All controls and connections of an outdoor robot sit on one panel at its tail, 60 a year. It covers an opening 97 mm high, 210 mm wide at the bottom and 251 mm at the top, in a plastic body that grows by up to 0.6% against metal in the sun and shrinks by up to 0.3% at 0 °C; six M4 inserts surround the opening, and from the lower middle one the others lie at (±110, 1), (±134, 112) and (0, 113) mm. It must hold a 22 mm stop button that is found at once, two 16 mm switches, three 11 mm jacks, two 10 mm antenna studs, two 6.35 mm antenna sockets with screws 24 mm apart, two flanged 22 mm power sockets with M3 screws on a 26 mm square, four USB (15×7 mm), one video (17×7 mm) and two network sockets (14×13 mm) with screws 29 mm apart, and a 34×24 mm meter, under a 100 N push.

Some twenty cut-outs in a flat sheet are a job for the laser. I take 2 mm stainless 304, polished: stiff enough for a push on the button, and thin enough for snap-in and nut-held parts.

The outline follows the opening with a 16 mm border for a seal: 129 mm high, 236 mm wide below and 290 mm above, with 8 mm corners.

The stop button stands alone at the top on the centre line, 87 mm above the datum. The two switches sit side by side below it, and the stud antennas go to the upper corners, away from the plugs. Holes are 0.3 mm larger than the barrels.

The flanged sockets are screwed from outside. Their eight holes are 4.2 mm for self-clinching nuts, so these screws need no loose nuts behind the panel.

The body's growth is taken by slots that point away from the top middle screw. The farthest is 157 mm away and moves out by 0.9 mm in the sun and in by 0.5 mm in the cold.

The model, in CadQuery:

```python
"""Rear panel, drawn as seen from outside, with x to the right and y up.

The origin is on the centre line, 249 mm below the lower middle insert, which is the brief's datum.
The lists of places give x to the left and the height z; from_behind turns them into the panel's axes.
"""

import math
import cadquery as cq


def both_sides(points):
    """Points, and the mirror images of those that are off the centre line."""
    return [*points, *[(-x, y) for x, y in reversed(points) if x]]


CLEAR = {3: 3.4, 4: 4.5, 5: 5.5, 6: 6.6, 8: 9}
CLINCH = {3: (4.2, 6.3, 1.5), 6: (8.75, 11.1, 4.1)}  # self-clinching nuts of the hardened kind for stainless sheet: hole, body, height
COVER_T = 2
PANEL = both_sides([(118, 241), (145, 370)])  # x and z
PANEL_SCREWS = both_sides([(0, 249), (110, 250), (134, 361), (0, 362)])
SHELL_GROWTH = (-0.003, 0.006)  # against stainless steel, at 0 C and at 60 C in the sun
STOP_AT = (0, 336)
MAIN_SWITCH_AT = (17, 272)
RESTART_AT = (-17, 272)
METER_AT = (-80, 276)
OUTLET_AT, CHARGE_AT, VIDEO_AT = (90, 310), (-92, 311), (0, 305)
USB_AT, NETWORK_AT = both_sides([(38, 315), (38, 294)]), both_sides([(45, 342)])
JACK_AT = [(93, 273), (73, 273), (53, 273)]
BULLET_AT = both_sides([(113, 342)])
WHIP_AT = both_sides([(82, 345)])
STOP_D = 22  # barrels; the stop button's is IEC 60947-5-1
SWITCH_D = 16
JACK_D = 11
STUD_D = 10
SMA_D = 6.35
FLANGED_D = 22
BARREL_PLAY, EAR_SPAN, SMA_EAR_SPAN, FLANGE_SPAN = 0.3, 29, 24, 26
USB_MOUTH = (15, 7)
VIDEO_MOUTH = (17, 7)
NETWORK_MOUTH = (14, 13)
METER_BODY = (34, 24)


def feet(at, holes):
    return [(at[0] + x, at[1] + y) for x, y in holes]


def from_behind(points):
    """The same places as seen from the other side: those on the rear panel in the panel's own axes."""
    return [(-x, z) for x, z in points]


def growth_slots(plate, screws, anchor):
    """Holes for screws that go into the shell: slots that point away from an anchor, as long as the shell grows and shrinks there."""
    least, most = SHELL_GROWTH
    for at in screws:
        way = cq.Vector(*at) - cq.Vector(*anchor)
        middle = cq.Vector(*at) + way * ((least + most) / 2)
        hole = plate.pushPoints([(middle.x, middle.y)])
        if way.Length:
            hole = hole.slot2D(way.Length * (most - least) + CLEAR[4], CLEAR[4], math.degrees(math.atan2(way.y, way.x)))
        else:
            hole = hole.circle(CLEAR[4] / 2)
        plate = hole.cutBlind(COVER_T)
    return plate


EAR_SOCKETS = (([*USB_AT, VIDEO_AT, *NETWORK_AT], EAR_SPAN), (WHIP_AT, SMA_EAR_SPAN))
EAR_SCREWS, SMA_SCREWS = [[(x + way * span / 2, z) for x, z in places for way in (-1, 1)] for places, span in EAR_SOCKETS]
FLANGE_HOLES = both_sides([(FLANGE_SPAN / 2, -FLANGE_SPAN / 2), (FLANGE_SPAN / 2, FLANGE_SPAN / 2)])
FLANGE_SCREWS = [*feet(OUTLET_AT, FLANGE_HOLES), *feet(CHARGE_AT, FLANGE_HOLES)]

panel = cq.Workplane("XY").polyline(PANEL).close().extrude(COVER_T).edges("|Z").fillet(8)

for places, d in (([STOP_AT], STOP_D), ([MAIN_SWITCH_AT, RESTART_AT], SWITCH_D), (JACK_AT, JACK_D), (BULLET_AT, STUD_D), (WHIP_AT, SMA_D), ([OUTLET_AT, CHARGE_AT], FLANGED_D)):
    panel = panel.pushPoints(from_behind(places)).circle((d + BARREL_PLAY) / 2).cutBlind(COVER_T)

for places, (w, h) in ((USB_AT, USB_MOUTH), ([VIDEO_AT], VIDEO_MOUTH), (NETWORK_AT, NETWORK_MOUTH), ([METER_AT], METER_BODY)):
    mouths = (
        cq.Workplane("XY")
        .pushPoints(from_behind(places))
        .rect(w + BARREL_PLAY, h + BARREL_PLAY)
        .extrude(COVER_T)
        .edges("|Z")
        .fillet(1)
    )
    panel = panel.cut(mouths)

panel = growth_slots(panel, PANEL_SCREWS, PANEL_SCREWS[3])

for places, d in (([*EAR_SCREWS, *SMA_SCREWS], CLEAR[3]), (FLANGE_SCREWS, CLINCH[3][0])):
    panel = panel.pushPoints(from_behind(places)).circle(d / 2).cutBlind(COVER_T)

result = panel
```
